A mains and a generator contactor stand side by side and must never close together, so a piece between them has to let only one carrier in, even when the other is pushed by hand with 30 N. It turns on a fixed coiled spring pin, 3 mm across where its ends are gripped and 3.2 to 3.4 mm when free, in a gap 5.8 mm wide; on each side a carrier's lug, 6 mm wide, begins 9 mm from the pin's axis, with its rear face 7.1 mm in front of that axis when open, and travels 8 mm rearward, the contacts touching after 5.5 mm. Windows at least 6.8 mm wide give access under the lugs, a coil spring of 4 mm inside diameter, 5.6 mm left of the axis, presses forward with 1.7 N to rest the piece against the left lug, and 500 are needed a year for air at 54 °C.

Blocking by shape alone needs two equal wings: a carrier that comes in pushes one down and lifts the other under the second lug. The wing tips are centred 12 mm from the pin, so half the stroke takes a swing of only 20°. The tips are round, 3 mm in radius, so they meet a lug 3 mm in front of their centre at any angle. With one carrier fully in, the other has 0.2 mm left, plus the pivot's play of up to 0.5 mm: at most 0.7 mm. Pushed in together, both stop after at most about 4.4 mm, short of the 5.5 mm at which contacts touch. The bore is 3.5 mm, because between its grips the pin springs open toward 3.4 mm; with a bore of 3.2 mm the piece could bind on it against a spring of only 1.7 N. The thinnest section of a wing is 5.6 x 2.3 mm; 30 N acting 4 mm beyond it gives 30 x 4 / 4.9 = 24 MPa, which suits glass-filled PA6, an insulator between two live contactors. A tapered peg centres the spring. It lies in the mould's parting plane, so no slide is needed.

The model, in OpenSCAD:

```openscad
// Interlock pawl.

$fn = 96;

PLAY = 0.5;  // of the bore over the pin's gripped ends; between them the pin springs open to as much as 3.4
PAWL_ARM = 12;
PAWL_TIP = 3;
PAWL_T = 5.6;
PAWL_PIN = 3;
PAWL_SEAT = 6;
PAWL_SEAT_R = 1.5;
SIDES = [1, -1];

module disc(d, at = [0, 0]) {
    translate(at) circle(d = d);
}

// A line of points, carried on by its mirror image in the upright axis.
function mirrored(half) =
    concat(half, [for (i = [len(half) - 1 : -1 : 0]) [-half[i][0], half[i][1]]]);

module pawl_profile() {
    difference() {
        union() {
            polygon(mirrored([[2, -0.5], [PAWL_ARM, -0.5], [PAWL_ARM, 1.8], [8, 1.8], [2, 4]]));
            disc(5.6);
            for (side = SIDES) disc(2 * PAWL_TIP, [side * PAWL_ARM, 0]);
            disc(2 * PAWL_SEAT_R, [-PAWL_SEAT, 0]);
        }
        disc(PAWL_PIN + PLAY);
        for (side = SIDES) disc(2.4, [side * PAWL_ARM, 0]);
    }
}

// A wing lies under each carrier's lug: while one carrier holds its wing down,
// the other wing blocks the second.
// Drawn level, with the pin's axis along y and forward as +z, so "down" is rearward.
module interlock_pawl() {
    seat_h = PAWL_SEAT_R + 1.5;

    rotate([90, 0, 0])
        linear_extrude(PAWL_T, center = true) pawl_profile();
    translate([-PAWL_SEAT, 0, -seat_h])
        cylinder(h = seat_h, r1 = 3.6 / 2 - seat_h * tan(20), r2 = 3.6 / 2);
}

interlock_pawl();
```
